The robot's wheels turn on fixed shafts, each with a geared motor round it. z is outward from mid-tyre, in mm:

- clamp, -138 to -98: slot 17.06 wide, jaws 14 apart
- seal, 17 bore, -62 to -55
- wheel bearing, 17 bore, -55 to -45
- stator hub, 17 bore, keyed, -33 to -23
- two rotor bearings, 15 bore, -22 to -8, bonded without press force
- turning gear, 14.2 bore, -7 to 12
- planet carrier, 12 bore, keyed, 13 to 34.7
- wheel bearing, 12 bore, 35 to 43

Keys are 4 mm, DIN 6885. A 4 mm and a 3 mm lead must get from the stator's inboard end into the body, past bearing and seal.

A kerb lifts the tyre with 300 N. Peak torque is 37.5 N m at the carrier and 7.5 N m at the stator. Plan for 600 a year.

Bearing and seal surround the shaft, so the leads can only leave through it. A 9 mm bore runs from the clamped end to z = -36, and a 10 × 6 mm slot opens it to both sides. The slot cuts through a 21 mm collar, which makes up for the lost metal and is also the shoulder for wheel bearing and stator hub.

From there the shaft steps down outward, 17, 14.975, 13.5 and 12 mm, so stator, rotor and carrier go on from outside. The 14.975 mm seat leaves room for adhesive, and the 13.5 mm neck clears the turning gear by 0.35 mm all round.

Flats 14 mm apart stop the shaft turning in its clamp. Bending is worst at the clamp's edge: 300 N × 98 mm / 375 mm³ = 78 MPa. Heat-treated 42CrMo4 bears that easily, with torque and key seats added. The shaft is turned and milled, and journals and seal track are ground.

The part in build123d (millimetres):

```python
"""Shaft."""

from build123d import *

SIDES = (-1, 1)
SHAFT_D, SHAFT_END, FLATS, FLATS_END, SHAFT_BORE = 17, -140, 14, -98, 9
COLLAR_Z = -45
STATOR_HUB_Z = -33
ROTOR_Z = -22
NECK_Z = -7.5
CARRIER_Z = 13
OUTER_BEARING_Z = 35
LEAD_SLOT_Z, LEAD_SLOT_L, LEAD_SLOT_W = -39, 10, 6
KEY = 4
STATOR_KEY = (-28, 8)
CARRIER_KEY = (24, 20)
ROTOR_PLAY = 0.025  # the rotor's bearings slide on and are bonded, so that no press force passes their balls
BEARINGS = {"6003": (17, 22.8, 35, 10), "6001": (12, 17.1, 28, 8), "6902": (15, 19.2, 28, 7), "608": (8, 12.5, 22, 7)}  # bore, inner ring, outside, width; all sealed on both sides


def outline(points, plane=Plane.XZ):
    """A sketch through points. A third number rounds that corner, or chamfers it if it is negative."""
    with BuildSketch(plane) as sketch:
        with BuildLine():
            Polyline([p[:2] for p in points], close=True)
        make_face()
        for u, v, size in (p for p in points if len(p) > 2):
            corner = sketch.vertices().sort_by_distance((u, v, 0))[0]
            fillet(corner, size) if size > 0 else chamfer(corner, -size)
    return sketch.sketch


def shaft_profile():
    r, rotor, tip = SHAFT_D / 2, (BEARINGS["6902"][0] - ROTOR_PLAY) / 2, OUTER_BEARING_Z + BEARINGS["6001"][3]
    return [(r, SHAFT_END, -1), (r, COLLAR_Z), (10.5, COLLAR_Z), (10.5, STATOR_HUB_Z), (r, STATOR_HUB_Z), (r, ROTOR_Z, -0.3), (rotor, ROTOR_Z), (rotor, NECK_Z, -0.3),
            (6.75, NECK_Z), (6.75, CARRIER_Z), (6, CARRIER_Z), (6, tip, -0.5)]


KEY_SEATS = [(*STATOR_KEY, SHAFT_D / 2 - 2.5), (*CARRIER_KEY, 6 - 2.5)]  # middle, length, floor
BORE_END = LEAD_SLOT_Z + 3

profile = shaft_profile()
with BuildPart() as shaft:
    revolve(outline([(SHAFT_BORE / 2, SHAFT_END), *profile, (0, profile[-1][1]), (0, BORE_END + 1.6), (SHAFT_BORE / 2, BORE_END)]), Axis.Z)
    with Locations(*[(0, s * (FLATS / 2 + 2), (SHAFT_END + FLATS_END) / 2) for s in SIDES]):
        Box(SHAFT_D, 4, FLATS_END - SHAFT_END, mode=Mode.SUBTRACT)
    with BuildSketch(Plane.XZ):
        with Locations((0, LEAD_SLOT_Z)):
            SlotOverall(LEAD_SLOT_L, LEAD_SLOT_W, rotation=90)
    extrude(amount=SHAFT_D, both=True, mode=Mode.SUBTRACT)
    for z, length, floor in KEY_SEATS:
        with BuildSketch(Plane.XZ.offset(-floor)):
            with Locations((0, z)):
                SlotOverall(length, KEY, rotation=90)
        extrude(amount=-KEY, mode=Mode.SUBTRACT)

result = shaft.part
```
